Two robot hands pass over each other. This part sets the lower hand at its height above the wrist joint.

- Datum: wrist axis, and the plane z 0 just above the turning pulley that drives the hand.
- Pulley: top at z -0.4, four M3 threads at radius 24.25 (50°, 170°, 230°, 350°), a 3 mm dowel at 290°.
- A loose ring, 41.9 mm outside and 38.5 inside, stands on the wrist bearing and reaches z 1.5. It must be pressed down when the joint is screwed up.
- Hand: 12 mm thick, 66 mm across at the wrist, with a 42 mm recess 1.5 deep underneath. The screws come down through it.
- The other arm's wrist reaches z 15.9 and passes under the hand; the other hand's underside is at z 32.5.
- Lines coil up through the middle, inside 24 mm.
- Load: 3 kg, and 14 N m in a crash.
- 200 a year.

The height is the main choice. The hand must clear z 15.9 below, and with its 12 mm stay under z 32.5, so its underside can lie between 15.9 and 20.5. I take 18.5 mm, which leaves 2.6 mm below and 2 mm above.

Everything else is round, so the part is turned from 6061 bar and then drilled. The outside is 66 mm, like the hand. The 38.5 mm bore leaves the lines free.

At the bottom a recess of 42 mm, 1.5 deep, takes the loose ring. Its shoulder presses the ring onto the bearing before the drum can touch the pulley, because 0.4 mm stays open there. The screws therefore always clamp the bearing, whatever its exact width.

On top a spigot 1 mm high centres the hand. Four plain holes let long M3 screws run from hand to pulley, and a 3 mm hole lets one dowel line up all three.

The part in CadQuery (millimetres):

```python
"""Wrist drum."""

from math import cos, radians, sin
import cadquery as cq


def polar(radius, angle, centre=(0, 0)):
    return (centre[0] + radius * cos(radians(angle)), centre[1] + radius * sin(radians(angle)))


CLEARANCE = {2: 2.4, 2.5: 2.9, 3: 3.4, 4: 4.5, 5: 5.5, 6: 6.6, 8: 9}
PLAY = 0.06  # of a pilot in its seat
LEAD_IN = 0.4
ARM_BEARING = (30, 42, 7)
RETAINER_SUNK = 1.5
HUB_SCREWS = [polar(24.25, a) for a in (50, 170, 230, 350)]
HUB_DOWEL = polar(24.25, 290)
WRIST_R = 33
DRUM_H = 18.5
WRIST_BORE = 38.5

SEAT_R = ARM_BEARING[1] / 2
SPIGOT_R = (ARM_BEARING[1] - PLAY) / 2
WRIST_DRUM = [
    (WRIST_BORE / 2, RETAINER_SUNK),
    (SEAT_R, RETAINER_SUNK),
    (SEAT_R, 0),
    (WRIST_R, 0),
    (WRIST_R, DRUM_H),
    (SPIGOT_R, DRUM_H),
    (SPIGOT_R, DRUM_H + 1),
    (WRIST_BORE / 2, DRUM_H + 1),
]


def make_wrist_drum():
    drum = (
        cq.Workplane("XZ")
        .polyline(WRIST_DRUM)
        .close()
        .revolve(360, (0, 0, 0), (0, 1, 0))
        .faces("<Z")
        .edges()
        .chamfer(LEAD_IN)
        .faces(">Z")
        .edges()
        .chamfer(0.3)
    )
    return (
        drum.copyWorkplane(cq.Workplane("XY", origin=(0, 0, DRUM_H)))
        .pushPoints(HUB_SCREWS)
        .hole(CLEARANCE[3], DRUM_H)
        .pushPoints([HUB_DOWEL])
        .hole(3 + 0.02, DRUM_H)
    )


result = make_wrist_drum()
```
